A small motor used as a generator needs its gear. The driving wheel is a straight bevel of 36 teeth, module 0.45, profile shift -0.2, with teeth from 4.4 to 8.1 mm radius; its axis crosses the motor's at 90 degrees, and the motor must turn 2.57 times as fast. Measured along the motor shaft from that crossing, the 1 mm shaft's tip is at 2.6 mm, a flat 0.3 mm from the shaft's centre runs from the tip to 6.6 mm, and the motor's bearing boss starts at 9.1 mm. The torque is 2.6 N mm at most, in either sense. No moulds can be made for the 20 needed a year.

The ratio asks for 36/2.57 = 14 teeth. A hob cannot cut straight bevel teeth, so the gear is printed in tough resin, standing on its heel.

The teeth run from 4.7 to 8.5 mm from the crossing, which covers all but the innermost 0.3 mm of the wheel's teeth. They are shifted by 0.2 to match the wheel and thinned by 0.08 mm for backlash. The back ends at 9 mm, 0.1 mm clear of the motor's boss.

The bore has two parts. From the back to 6.6 mm it is round, printed at 1.03 mm to be drilled to 1.05, and it centres the gear on the full round of the shaft. Ahead of that it is 1.2 mm wide with a flat 0.35 mm from the centre, which only drives. The step between them is a square ledge that stops against the end of the shaft's flat, so the gear finds its depth without measuring. Glue holds it there.

CAD program (CadQuery, mm):

```python
"""Motor pinion."""

from math import acos, atan, cos, degrees, hypot, pi, radians, sin, sqrt, tan
import cadquery as cq

EDGE = 0.1  # lead-in on bores and ends
PRESSURE_ANGLE = 20
BORE_STOCK = 0.02  # by which it is printed smaller
BEVEL_MODULE = 0.45
CROWN_TEETH = 36
BEVEL_TEETH = 14
BEVEL_SHIFT = 0.2
BEVEL_THINNING = 0.08
BEVEL_RELIEF = 0.05  # off the tips of both
BEVEL_CLEARANCE = 0.25  # from tip to root, the same at heel and toe
BEVEL_TOE = 4.7  # from the crown's axis
BEVEL_HEEL = 8.5
BEVEL_BACK = 9
BEVEL_BORE = 1.05  # drilled after printing; it centres the pinion on the round of the shaft
BEVEL_KEY_D = 1.2  # the flatted bore ahead of it, which only drives
BEVEL_KEY_FLAT = 0.35  # from the axis; its square ledge stops against the end of the shaft's flat
MOTOR_FACE = 9.8  # from the crown's axis
SHAFT_OUT = 7.2
SHAFT_FLAT_LENGTH = 4
CROWN_CONE = degrees(atan(CROWN_TEETH / BEVEL_TEETH))
CONE_LENGTH = BEVEL_MODULE * hypot(CROWN_TEETH, BEVEL_TEETH) / 2
BEVEL_LEDGE = MOTOR_FACE - SHAFT_OUT + SHAFT_FLAT_LENGTH


def polar(radius, angle):
    return radius * cos(angle), radius * sin(angle)


def tooth_gap(plane, module, teeth, shift, thinner, deeper):
    """The gap between two involute teeth, on the plane's +X, with a round root."""
    alpha = radians(PRESSURE_ANGLE)
    pitch = module * teeth / 2
    base = pitch * cos(alpha)
    width = module * (pi / 2 - 2 * shift * tan(alpha)) + thinner
    low, high = pitch + (shift - 1) * module - deeper, pitch + (shift + 1.2) * module
    flank = []
    for k in range(7):
        r = base + (high - base) * k / 6
        roll = acos(base / r)
        flank.append(polar(r, width / pitch / 2 + tan(roll) - roll - tan(alpha) + alpha))
    x0, y0 = [size * low / base for size in flank[0]]
    other = [(x, -y) for x, y in reversed(flank)]
    return (
        cq.Workplane(plane)
        .moveTo(x0, y0)
        .lineTo(*flank[0])
        .spline(flank[1:], includeCurrent=True)
        .lineTo(high + module, 0)
        .lineTo(*other[0])
        .spline(other[1:], includeCurrent=True)
        .lineTo(x0, -y0)
        .threePointArc((low - module / 4, 0), (x0, y0))
        .close()
        .val()
    )


def bevel_gap(teeth, cone, shift, thinner):
    """One gap of a bevel gear about -Z with its apex at the origin, by Tredgold's back cone."""
    back_teeth = teeth / cos(radians(cone))
    along = cq.Vector(sin(radians(cone)), 0, -cos(radians(cone)))
    outward = cq.Vector(cos(radians(cone)), 0, sin(radians(cone)))
    sections = []
    for size in (0.4, 1.2):
        module = BEVEL_MODULE * size
        centre = along * (CONE_LENGTH * size) - outward * (module * back_teeth / 2)
        deeper = BEVEL_CLEARANCE - BEVEL_RELIEF - module / 4
        plane = cq.Plane(origin=centre, xDir=outward, normal=along)
        sections.append(tooth_gap(plane, module, back_teeth, shift, thinner, deeper))
    return cq.Workplane(obj=cq.Solid.makeLoft(sections, True))


def tip_slope(cone, shift):
    return tan(radians(cone) + atan(BEVEL_MODULE * (1 + shift) / CONE_LENGTH))


slope = tip_slope(90 - CROWN_CONE, BEVEL_SHIFT)
gap = bevel_gap(BEVEL_TEETH, 90 - CROWN_CONE, BEVEL_SHIFT, BEVEL_THINNING)
gear = (
    cq.Workplane("XZ")
    .polyline([
        (0, -BEVEL_BACK),
        (BEVEL_HEEL * slope - 2 * BEVEL_MODULE, -BEVEL_BACK),
        *[(z * slope - BEVEL_RELIEF, -z) for z in (BEVEL_HEEL, BEVEL_TOE)],
        (0, -BEVEL_TOE),
    ])
    .close()
    .revolve(360, (0, 0), (0, 1))
)
for k in range(BEVEL_TEETH):
    gear = gear.cut(gap.rotate((0, 0, 0), (0, 0, 1), (k + 0.5) * 360 / BEVEL_TEETH))

bore = (
    cq.Workplane("XY", origin=(0, 0, -BEVEL_BACK))
    .circle((BEVEL_BORE - BORE_STOCK) / 2)
    .extrude(BEVEL_BACK - BEVEL_LEDGE)
)
key_y = sqrt((BEVEL_KEY_D / 2) ** 2 - BEVEL_KEY_FLAT**2)
key = (
    cq.Workplane("XY", origin=(0, 0, -BEVEL_LEDGE))
    .moveTo(-BEVEL_KEY_FLAT, -key_y)
    .threePointArc((BEVEL_KEY_D / 2, 0), (-BEVEL_KEY_FLAT, key_y))
    .close()
    .extrude(BEVEL_LEDGE - BEVEL_TOE)
)
gear = gear.cut(bore).cut(key)

result = (
    gear.faces("<Z")
    .edges("%CIRCLE")
    .edges(cq.selectors.RadiusNthSelector(0))
    .chamfer(EDGE)
)
```
